- Seats one fixing screw of a robot's curved front panel, and hides its head below the surface.
- Datum: the end face of an M3 standoff behind the panel, on its axis.
- Panel: 3 mm painted ABS with a 9 mm hole on that axis. The wall slopes here by 35 to 45 degrees, and its outer surface crosses the axis 11 mm from the datum at the upper two screws and 12 mm at the lower two.
- Screw: M3x8 socket head, 5.5 mm across and 3 mm high. It needs at least 5 mm of thread in the standoff.
- The part stays with the panel when that is taken off.
- Load: 25 N pull per screw.
- Wiped with disinfectant; 800 a year.

On a wall that slopes this steeply a screw head would bear on one edge and crack the paint. The cup gives it a square floor, which rests on the standoff, so tightening squeezes the floor and not the panel.

It is turned from ABS rod, 8.9 mm across for a glue line in the 9 mm hole, and bonds to the panel's own plastic. Its length of 11 mm brings the end level with the panel's surface on the axis at the upper screws, and about 1 mm below it at the lower ones; the slope leaves one side about 4 mm proud and the other sunk.

The floor is 2 mm thick, which leaves 6 mm of the M3x8 screw for the standoff. A 25 N pull shears it at about 0.7 MPa under the head's rim. The 6 mm bore takes the 5.5 mm head and leaves a wall of nearly 1.5 mm. The head ends 6 mm below the mouth, out of sight from most angles. The screw's hole is 3.4 mm.

The model, in CadQuery:

```python
"""Screw cup."""

import cadquery as cq

CUP_D, CUP_L, CUP_FLOOR = 9, 11, 2

CLEAR = {3: 3.4, 4: 4.5, 5: 5.5, 6: 6.6}  # ISO 273, medium

cup = (
    cq.Workplane("XY")
    .circle((CUP_D - 0.1) / 2)
    .circle(CLEAR[3] / 2)
    .extrude(CUP_L)
    .cut(cq.Workplane("XY", origin=(0, 0, CUP_FLOOR)).circle(6 / 2).extrude(CUP_L - CUP_FLOOR))
)

result = cup
```
